Rear cover for a flat clamp cylinder at 6 bar. Positions run from the tube's rear end, positive to the rear.
- Tube: flat oval, radii 17 inside and 20.5 outside, 61 mm between centres; sealed inside by a 2.5 mm O-ring.
- Piston: rests at −7 mm on two feet, each 14 to 28 mm off centre and 16 mm wide, with up to 2,050 N. Its M10 nut, 18.5 mm over corners, and the rod end reach +3 mm.
- Four M6 x 140 tie screws on 88 x 42 mm; heads seat at +10 mm and may not stand out at the rear.
- Air: G1/4 on both narrow sides.
- Without air, a fitter must be able to push the rod forward from behind with an M6 screw. Normally that opening is shut by an M6 x 10 screw on an 11 mm bonded seal.
- At most 60 mm thick.
- 400 are needed yearly.

Closed at 6 bar, the piston pushes the cover back with up to 2.05 kN, about 510 N for each tie screw, so a solid block of 6061-T6 is ample. It is milled from flat bar to 27 x 105 x 51 mm, of which the spigot takes 5 mm in front of the block, and anodised. A spigot enters the tube by 7 mm, carries the O-ring and gives the piston's feet a flat face.

A room of 20 mm diameter and 11 mm depth takes the nut and leaves 1 mm behind the rod end. From there an M6 thread leads out to the rear. The closing screw sits in an 11.2 mm counterbore, 7 mm deep, so its head ends flush. A longer screw in the same thread reaches the rod.

The corners are notched 10 mm deep, which sinks the tie screws' heads and leaves them open to the side. The air ducts open 32 mm off centre, just outside the feet.

CAD program (CadQuery, mm):

```python
"""Cylinder bottom. x runs to the rear from the block's front face, and the tube's rear end stands at x = 2.

The screw in its middle is a plug. A longer one in its place pushes the rod forward when there is no air.
"""

import math
import cadquery as cq

G_QUARTER = 13.157  # G1/4, ISO 228
THREADS = {3: (0.5, 2.5), 5: (0.8, 4.2), 6: (1, 5), 8: (1.25, 6.8), 10: (1.5, 8.5), G_QUARTER: (1.337, 11.8)}
CLEAR = {3: 3.4, 6: 6.6, 8: 9, 10: 10.2}
POINT = math.tan(math.radians(20))  # of a 140 degree drill
LEAD, DOWEL_LEAD = 0.5, 0.3  # lead-ins of the nut room and its M6 thread, and of the G1/4 threads
TIE_Y = 44
TIE_Z = 21
COVER_W = 105
COVER_H = 51
BOTTOM_L = 22
OVAL_L, TUBE_R = 61, 20.5  # centre to centre, and outer radius
BORE_R = 17
TUBE_SEAT = 2
SPIGOT_L, SPIGOT_PLAY, SPIGOT_LEAD = 5, 0.15, 0.4
RING_AT = 0.3
RING_GROOVE = 3.3
RING_DEPTH = 1.95
CORNER_Y, CORNER_Z, CORNER_DEPTH, CORNER_NOTCH_R = 38, 15.5, 10, 5.5
BOTTOM_PORT_X = 11.5
BOTTOM_SPOT_D = 19
SPOT_DEPTH = 0.5
PORT_THREAD = 13.5
PORT_DEPTH = 23.5
DUCT_D = 6
DUCT_Y = 32
NUT_ROOM_D, NUT_ROOM = 20, 11  # in the bottom, for the piston nut
BOTTOM_BORE_D, BOTTOM_BORE_DEPTH, BOTTOM_LEAD = 11.2, 7, 0.2


def sink(point, way, *steps):
    """A hole of (diameter, depth) steps, to be cut at point into a face which looks along way."""
    corners = [(0, 0), *[(d / 2, -depth) for d, depth in steps]]
    if steps[-1][0]:
        corners.append((0, -steps[-1][1]))
    hole = cq.Workplane("XZ").polyline(corners).close().revolve(360, (0, 0, 0), (0, 1, 0))
    place = cq.Plane(origin=point, xDir=(0, 0, 1), normal=way).location
    return cq.Workplane(obj=hole.val().moved(place))


def mouth(d, lead=LEAD):
    return (d + 2 * lead, 0), (d, lead)


def tip(d, depth):
    return (d, depth), (0, depth + POINT * d / 2)


def across(x):
    """A section of the cylinder at x."""
    return cq.Workplane("YZ", origin=(x, 0, 0))


def oval(x, r, length):
    return across(x).slot2D(OVAL_L + 2 * r, 2 * r).extrude(length)


def cover(length, way):
    """A cover whose tube face lies at x = 0 and looks along way: block, seat of the tube, spigot with its O-ring groove."""
    groove = oval(way * RING_AT, TUBE_R, way * RING_GROOVE).cut(
        oval(way * RING_AT, BORE_R - RING_DEPTH, way * RING_GROOVE)
    )
    return (
        across(0)
        .rect(COVER_W, COVER_H)
        .rarray(2 * TIE_Y, 2 * TIE_Z, 2, 2)
        .circle(CLEAR[6] / 2)
        .extrude(-way * length)
        .cut(oval(0, TUBE_R + SPIGOT_PLAY, -way * TUBE_SEAT))
        .union(oval(-way * TUBE_SEAT, BORE_R - SPIGOT_PLAY, way * (TUBE_SEAT + SPIGOT_L)))
        .faces(">X" if way > 0 else "<X")
        .edges()
        .chamfer(SPIGOT_LEAD)
        .cut(groove)
    )


def port(point, way, spot_d):
    """A G1/4 port with its spot face."""
    core = THREADS[G_QUARTER][1]
    end = SPOT_DEPTH + PORT_THREAD
    return sink(
        point,
        way,
        (spot_d, 0),
        (spot_d, SPOT_DEPTH),
        (G_QUARTER + 2 * DOWEL_LEAD, SPOT_DEPTH),
        (G_QUARTER, SPOT_DEPTH + DOWEL_LEAD),
        (G_QUARTER, end),
        (core, end),
        *tip(core, PORT_DEPTH),
    )


def corner_notches():
    y_end, z_end = COVER_W / 2 + 20, COVER_H / 2 + 20
    return (
        across(BOTTOM_L)
        .rarray(CORNER_Y + y_end, CORNER_Z + z_end, 2, 2)
        .rect(y_end - CORNER_Y, z_end - CORNER_Z)
        .extrude(-CORNER_DEPTH)
        .edges("|X")
        .fillet(CORNER_NOTCH_R)
    )


bottom = cover(BOTTOM_L, -1).cut(corner_notches())
bottom = bottom.cut(
    sink(
        (-SPIGOT_L, 0, 0),
        (-1, 0, 0),
        *mouth(NUT_ROOM_D),
        (NUT_ROOM_D, NUT_ROOM),
        (6 + 2 * LEAD, NUT_ROOM),
        (6, NUT_ROOM + LEAD),
    )
)
bottom = bottom.cut(
    sink(
        (BOTTOM_L, 0, 0),
        (1, 0, 0),
        (BOTTOM_BORE_D, 0),
        (BOTTOM_BORE_D, BOTTOM_BORE_DEPTH),
        (6 + 2 * BOTTOM_LEAD, BOTTOM_BORE_DEPTH),
        (6, BOTTOM_BORE_DEPTH + BOTTOM_LEAD),
        (6, BOTTOM_L),
    )
)
for side in (1, -1):
    bottom = bottom.cut(port((BOTTOM_PORT_X, side * COVER_W / 2, 0), (0, side, 0), BOTTOM_SPOT_D))
    bottom = bottom.cut(
        sink((-SPIGOT_L, side * DUCT_Y, 0), (-1, 0, 0), (DUCT_D, 0), *tip(DUCT_D, SPIGOT_L + BOTTOM_PORT_X))
    )

result = bottom
```
